It closes the open end of a slide's motor housing. Datum: the housing's rim, x outward, y across, z from the slide's mounting face.

- Housing: at the rim 51.1 square outside, corner radius 5.2, and 47.2 square inside, centred on y 0, z 28.
- The motor's encoder, 16 across at z 30.5, stands out to x 7.
- Bolts at y ±21, z 7 and 49 draw cap and housing onto a block. Its M3 threads lie 89 to 104 behind the rim.
- An 8 mm cable with a rubber grommet for a 10 mm hole comes out here. On one slide it leaves along x, on another toward the mounting face. One part has to serve both.
- On one slide a column's cover lies 27 from the centre line, in y.
- Indoor use, with knocks and glue on the surface.
- Two per robot, 400 a year.

The encoder sets the depth. The cap is 13 long with an end wall of 2.5, which leaves 3.5 behind it. At 51.2 square it passes the column's cover.

ABS moulding suits a thin cup with many small features; side walls are 2, with 0.6° of draft. Two tongues, 16 wide, reach 2.5 into the housing and centre the cap in y, with 0.1 of play on each side.

The corners are notched 4.5 deep, so the bolt heads lie below the end face. From there an M3x110 gets 12.5 of thread.

Both cable outlets are always there, and a blind grommet shuts the unused one. The one in the end is a plain 10 hole at z 18. The one toward the mounting face is a notch that runs out to the rim, where the housing closes it, so the mould needs no slide for it. Two shallow dimples on the opposite side do need one.

The part in build123d (millimetres):

```python
"""Motor cap. The cable leaves by one of its two outlets, and a plug shuts the other.

The motor housing is called the cover here. Its rim lies at x = -104, and outward is -x; y and z are as in the brief."""

import math
from dataclasses import dataclass
from build123d import *

SIDES = (-1, 1)
UP = (0, 0, 1)
DOWN = (0, 0, -1)
RIGHT = (1, 0, 0)
LEFT = (-1, 0, 0)
PITCH = {2.5: 0.45, 3: 0.5, 4: 0.7, 5: 0.8, 6: 1, 8: 1.25}
CLEARANCE = {2.5: 2.9, 3: 3.4, 4: 4.5, 5: 5.5, 6: 6.6}
DRAFT, SHELL = 0.6, 2.5  # of the mouldings
COVER_X = -104
MOTOR_CAP_T = 13
COVER_W = 51.2
COVER_R = 6
COVER_MID = 28
COVER_WALL = 2
COVER_CORNERS = [(a * 21, COVER_MID + b * 21) for a in SIDES for b in SIDES]
BOOT_Z = 18
BOOT_D = 10
OUTLET_X = -109


@dataclass(frozen=True)
class Holes:
    """Like holes: their mouths, the way in, diameter and depth. A tapped or reamed blind hole is drilled deeper than it is finished."""

    at: list
    along: tuple
    d: float
    depth: float
    kind: str = "drilled"  # or tapped, reamed, milled, bored
    through: bool = False
    sink: float = 0
    counterbore: tuple = (0, 0)
    pilot: float = 0  # depth of a tap's core hole, if it isn't the usual one
    draft: float = 0

    @property
    def core(self):
        return {"tapped": round(self.d - PITCH.get(self.d, 0), 2), "reamed": self.d - 0.2}.get(self.kind, self.d)

    @property
    def drilled(self):
        return self.pilot or self.depth + (0 if self.through else {"tapped": 3 * PITCH.get(self.d, 0), "reamed": 1}.get(self.kind, 0))

    def seats(self, below=0):
        """Where a screw's head, or a pin, sits in each hole."""
        return [Plane(Vector(p) + Vector(self.along) * (self.counterbore[1] + below), z_dir=-Vector(self.along)).location for p in self.at]


def plain(at, along, m, wall):
    return Holes(at, along, CLEARANCE[m], wall, through=True)


def revolved(profile):
    """A round solid about Z from its (radius, z) outline."""
    return Solid.revolve(Face(Wire.make_polygon([(r, 0, z) for r, z in profile])), 360, Axis.Z)


def hole_shapes(holes):
    shapes = []
    for h in holes.values():
        r, (wide, head), slant = h.d / 2, h.counterbore, math.tan(math.radians(h.draft))
        mouth = r + slant * (h.depth - head)
        if head:
            side = [(wide / 2 + slant * head, 0), (wide / 2, -head), (mouth, -head)]
        else:
            side = [(h.sink / 2, 0), (mouth, mouth - h.sink / 2)] if h.sink else [(mouth, 0)]
        side.append((r, -h.depth))
        if h.drilled > h.depth:
            side += [(h.core / 2, -h.depth), (h.core / 2, -h.drilled)]
        point = 0 if h.through or h.kind in ("milled", "bored") else h.core / 2 * math.tan(math.radians(31))
        tool = revolved([(0, 0), *side, (0, -h.drilled - point)])
        shapes += [tool.moved(Plane(p, z_dir=-Vector(h.along)).location) for p in h.at]
    return shapes


def drill(holes):
    """Cuts a table of holes from the piece that is being built."""
    if holes:
        add(hole_shapes(holes), mode=Mode.SUBTRACT)


def on_x(x, points):
    return [(x, y, z) for y, z in points]


def block(x, y, z, mode=Mode.ADD):
    """Adds a block between limits."""
    add(Solid.make_box(x[1] - x[0], y[1] - y[0], z[1] - z[0], Plane((x[0], y[0], z[0]))), mode=mode)


def drafted(face, way, length, mode=Mode.ADD):
    """Extrudes a face of a moulding, narrowing the way it goes."""
    face = face.faces()[0]
    extrude(face if face.normal_at().dot(Vector(way)) > 0 else -face, length, taper=DRAFT, mode=mode)


def cover_ring(x, width, radius):
    return Plane.YZ.offset(x) * Pos(0, COVER_MID) * RectangleRounded(width, width, radius)


CAP_END, NOTCH, COVER_BOTTOM = COVER_X - MOTOR_CAP_T, 4.5, COVER_MID - COVER_W / 2
MOTOR_CAP_HOLES = {
    "screws": plain(on_x(CAP_END + NOTCH, COVER_CORNERS), RIGHT, 3, COVER_WALL),
    "end outlet": Holes([(CAP_END, 0, BOOT_Z)], RIGHT, BOOT_D, SHELL, through=True),
}
DIMPLES = {"dimples": Holes([(CAP_END + 6.5, s * 7.3, COVER_MID + COVER_W / 2) for s in SIDES], DOWN, 6, 0.7, "milled")}


def motor_cap_skin(wall):
    """Notched at its corners for the screws' heads."""
    end, size = CAP_END + 1.25 * wall, 13 + 2 * wall
    rim = cover_ring(COVER_X, COVER_W - 2 * wall, COVER_R - 0.8 - wall)
    notches = [Plane.YZ.offset(CAP_END) * Pos(y + math.copysign(3, y), z + math.copysign(3, z - COVER_MID)) * RectangleRounded(size, size, 3 + wall) for y, z in COVER_CORNERS]
    with BuildPart() as skin:
        drafted(rim, LEFT, COVER_X - end)
        fillet(skin.edges().group_by(Axis.X)[0], 0.8 if wall else 1.5)
        for notch in notches:
            drafted(notch, RIGHT, NOTCH + wall, Mode.SUBTRACT)
    return skin.part


def motor_cap_room():
    """With the back outlet, a notch that the cover's rim closes."""
    room, r = motor_cap_skin(COVER_WALL), BOOT_D / 2
    with BuildPart() as hollow:
        add(room)
        with BuildSketch(Plane.XY.offset(COVER_BOTTOM - 1)):
            with BuildLine():
                Polyline((OUTLET_X, -r), (COVER_X, -r - 0.1), (COVER_X, r + 0.1), (OUTLET_X, r))
                ThreePointArc((OUTLET_X, r), (OUTLET_X - r, 0), (OUTLET_X, -r))
            make_face()
        extrude(amount=COVER_WALL + 2, dir=UP)
    return hollow.part


skin, room, half = motor_cap_skin(0), motor_cap_room(), COVER_W / 2 - COVER_WALL
with BuildPart() as cap:
    add(skin)
    add(room, mode=Mode.SUBTRACT)
    for side in SIDES:  # tongues that centre it in the cover
        with BuildSketch(Plane.YZ.offset(CAP_END + 2)):
            with Locations((side * (half - 0.5), COVER_MID)):
                Rectangle(2.4, 16)
        extrude(amount=MOTOR_CAP_T + 0.5, taper=DRAFT)
        block((COVER_X, COVER_X + 3), sorted((side * (half - 0.1), side * COVER_W)), (COVER_MID - 9, COVER_MID + 9), Mode.SUBTRACT)
    drill(MOTOR_CAP_HOLES | DIMPLES)

result = cap.part
```
